We need the lower of two flat plates that form the centre frame of a six-rotor spraying drone. Datum: plate centre, x along one arm, arms every 60°.

- Arm clamps: M4 screws at x 92 and 150, y ±22 on every arm. Each clamp is 8 mm thick along the arm. At full thrust the inner clamp pushes down with 1.7 kN and the outer pulls up with 1.8 kN, shared with the upper plate 43 mm above.
- Legs: M4 screws at x ±116.9, y ±55 and ±89.
- Posts to the upper plate: M3 at radius 92, angles 30, 150, 210 and 330°.
- Power board, 110 mm across flats, 6 mm above the plate: M3 at radius 53, same angles. Its live pins point down.
- Seven leads pass at (0, 120) in a 32 mm circle.

The surrounding shell leaves 170 mm from the centre along the arms and 158 mm between them. Damp air. 500 a year.

The plate ties six pairs of clamps and four legs together, and it lies under live pins in damp air. I choose 3 mm glass-epoxy laminate (FR4): it insulates, does not corrode and comes as flat sheet. The outline and all openings are routed in one plane, with no forming tool. The glass calls for a carbide cutter and for its dust to be drawn off.

The outline is a hexagon, 156 mm from centre to flank, with its corners cut square to the arms at 166 mm. That leaves 2 mm to the shell at the flanks and 4 mm at the arms.

Material goes where no screw needs it. A 90 mm opening under the board keeps the plate away from most of its pins and leaves 6.3 mm to the board's screw holes. Under each arm a 38 x 44 mm window lies between the two clamps, with 7.75 mm left to the screw holes along the arm. Its 6 mm corners suit a 5 mm cutter. M4 holes are 4.5 mm and M3 holes 3.4 mm, so that 40 screws and studs find their threads.

In phenolic laminate, the cheaper sheet, the plate would be too weak for full thrust. Its half of the outer clamp's pull, 0.9 kN, has to cross the window. Even if the clamps hold both plates square, so that the bending is nil midway between them, 0.9 kN x 19 mm = 17.1 N m is left at the window's inner end. An arm's sixth of the plate is 118 mm wide there, less 44 mm of window: 6 x 17,100 / (74 x 3²) = 154 MPa, and phenolic laminate breaks at 100 to 135 MPa. At the two arms beside the leads' 32 mm hole, that hole takes another 15 mm of the width: 6 x 17,100 / (59 x 3²) = 193 MPa. Glass-epoxy laminate bears about 340 MPa, about 1.8 times this higher stress. The plate weighs 0.36 kg in it, about 0.09 kg more than in phenolic. The upper plate takes its half of the pull only if it is as stiff, so I ask its designer for 3 mm glass-epoxy laminate too. One frame must hold full thrust on its arms before the series, since the sum rests on the clamps' hold.

CAD program (CadQuery, mm):

```python
"""Lower plate."""

import math
import cadquery as cq

ARMS = 6
ARM_Z = 512
CLEAR = {3: 3.4, 4: 4.5, 5: 5.5}
PLATE_T = 3  # glass-epoxy laminate (FR4); phenolic would break beside the windows
PLATE_FLANK, PLATE_TIP = 156, 166
CLAMP_H = 21.5
CLAMP_XS, CLAMP_BOLT_Y = (92, 150), 22
DECK_Z = CLAMP_H + PLATE_T
PLATE_WINDOW, PLATE_EYE = (121, 38, 44), 90  # in the lower plate: x, length and width under each tube, and the opening under the board
HATCH_SCREW_R = 92
GROMMET_Y, GROMMET_HOLE = 120, 32
TAB_ANGLES = (30, 150, 210, 330)
SKID_X = 313
LEG_Y = 72
SPLAY = 22.5
FOAM_D = 28
SKID_Z = FOAM_D / 2
LEG_SPAN = (ARM_Z - DECK_Z - SKID_Z) / math.cos(math.radians(SPLAY))  # from the skid's axis to the lower plate
LEG_TOP_X = SKID_X - LEG_SPAN * math.sin(math.radians(SPLAY))
LEG_SCREW_Y = 17
BOARD_SCREW_R = 53


def polar(r, degrees, across=0):
    """The point r along that direction and `across` to the left of it."""
    c, s = math.cos(math.radians(degrees)), math.sin(math.radians(degrees))
    return r * c - across * s, r * s + across * c


def hexagon(flank, tip):
    """A six-sided outline with its corners cut off square to the arms."""
    half = (flank - tip * math.cos(math.radians(30))) * 2
    return [polar(tip, 60 * k, side * half) for k in range(ARMS) for side in (-1, 1)]


CLAMP_BOLTS = [polar(x, 60 * k, y) for k in range(ARMS) for x in CLAMP_XS for y in (-CLAMP_BOLT_Y, CLAMP_BOLT_Y)]
CORNERS = [(1, -1), (1, 1), (-1, 1), (-1, -1)]
LEG_SCREWS = [(sx * LEG_TOP_X, sy * LEG_Y + dy) for sx, sy in CORNERS for dy in (-LEG_SCREW_Y, LEG_SCREW_Y)]
BOARD_SCREWS = [polar(BOARD_SCREW_R, a) for a in TAB_ANGLES]
HATCH_SCREWS = [polar(HATCH_SCREW_R, a) for a in TAB_ANGLES]

window = cq.Sketch().rect(*PLATE_WINDOW[1:]).vertices().fillet(6)

result = (
    cq.Workplane("XY")
    .polyline(hexagon(PLATE_FLANK, PLATE_TIP))
    .close()
    .extrude(PLATE_T)
    .edges("|Z")
    .fillet(8)
    .pushPoints(CLAMP_BOLTS + LEG_SCREWS)
    .circle(CLEAR[4] / 2)
    .cutBlind(PLATE_T)
    .pushPoints(HATCH_SCREWS + BOARD_SCREWS)
    .circle(CLEAR[3] / 2)
    .cutBlind(PLATE_T)
    .pushPoints([(0, 0)])
    .circle(PLATE_EYE / 2)
    .cutBlind(PLATE_T)
    .polarArray(PLATE_WINDOW[0], 0, 360, ARMS)
    .placeSketch(window)
    .cutBlind(PLATE_T)
    .pushPoints([(0, GROMMET_Y)])
    .circle(GROMMET_HOLE / 2)
    .cutBlind(PLATE_T)
)
```
